Where a kettle's spout enters the ball-shaped belly, a ring must fill the space between the two and give the solder a seat. Distances run along the spout's axis from the belly's centre. The belly's outside has a radius of 100 mm and a 45.5 mm hole. The spout's spigot, 45 mm outside, passes through; from 101.1 mm outward it steps up to 47.3 mm. When the spigot's end is flared inside the belly, the ring is clamped between step and wall. A riveted handle foot begins 34.7 mm from the axis. The joint runs at about 100 °C, and 1,000 rings are needed a year.

The ring is squeezed, then soldered, so it needs a close bore and a broad foot more than strength. Copper sheet of 1 mm takes solder well and can be spun as a flanged cup, then parted from its floor; the mandrel sizes the bore.

That bore is 45.2 mm, a 0.1 mm solder gap round the spigot. The short tube ends 101.5 mm from the belly's centre, where the spout's step comes down on it, and at 47.2 mm outside it finishes level with the spout. The flange is hollowed to the belly's 100 mm radius and is 56 mm across. It covers the hole's edge by 5 mm all round and stays 6 mm clear of the handle's foot. A 2 mm radius leads from the bore into the flange's underside.

The part in FreeCAD (millimetres):

```python
"""Spout collar."""

from math import acos, cos, sin, sqrt

import FreeCAD as App
import Part
from FreeCAD import Vector

SHEET = 1  # spout, collar and lid
SOLDER_GAP = 0.1
BELLY_R = 100
SPIGOT_D = 45
COLLAR_R, COLLAR_END, COLLAR_FILLET = 28, 101.5, 2
COLLAR_BORE = SPIGOT_D + 2 * SOLDER_GAP


def over_belly(r, height=0):
    """Point (r, distance from the belly's centre) at a height over the belly."""
    return Vector(r, 0, sqrt((BELLY_R + height) ** 2 - r**2))


bore_r = COLLAR_BORE / 2
outer_r = BELLY_R + SHEET

# Centre of the fillet between the collar and its flange
fillet = over_belly(bore_r + COLLAR_FILLET, COLLAR_FILLET)
slope = fillet.x / (BELLY_R + COLLAR_FILLET)

# Direction from that centre to the middle of the fillet
half = acos(slope) / 2
to_middle = Vector(-cos(half), 0, -sin(half))

# The flange lies on the belly
inner_top = Vector(bore_r, 0, COLLAR_END)
inner_bend = Vector(bore_r, 0, fillet.z)
inner_flange = over_belly(BELLY_R * slope)
inner_rim = over_belly(COLLAR_R)
outer_rim = over_belly(COLLAR_R * outer_r / BELLY_R, SHEET)
outer_flange = over_belly(outer_r * slope, SHEET)
outer_bend = Vector(bore_r + SHEET, 0, fillet.z)
outer_top = Vector(bore_r + SHEET, 0, COLLAR_END)

middle = (COLLAR_R / BELLY_R + slope) / 2
profile = [
    Part.LineSegment(inner_top, inner_bend),
    Part.Arc(inner_bend, fillet + to_middle * COLLAR_FILLET, inner_flange),
    Part.Arc(inner_flange, over_belly(middle * BELLY_R), inner_rim),
    Part.LineSegment(inner_rim, outer_rim),
    Part.Arc(outer_rim, over_belly(middle * outer_r, SHEET), outer_flange),
    Part.Arc(outer_flange, fillet + to_middle * (COLLAR_FILLET - SHEET), outer_bend),
    Part.LineSegment(outer_bend, outer_top),
    Part.LineSegment(outer_top, inner_top),
]
face = Part.Face(Part.Wire([curve.toShape() for curve in profile]))
result = face.revolve(Vector(0, 0, 0), Vector(0, 0, 1), 360)
Part.show(result)
```
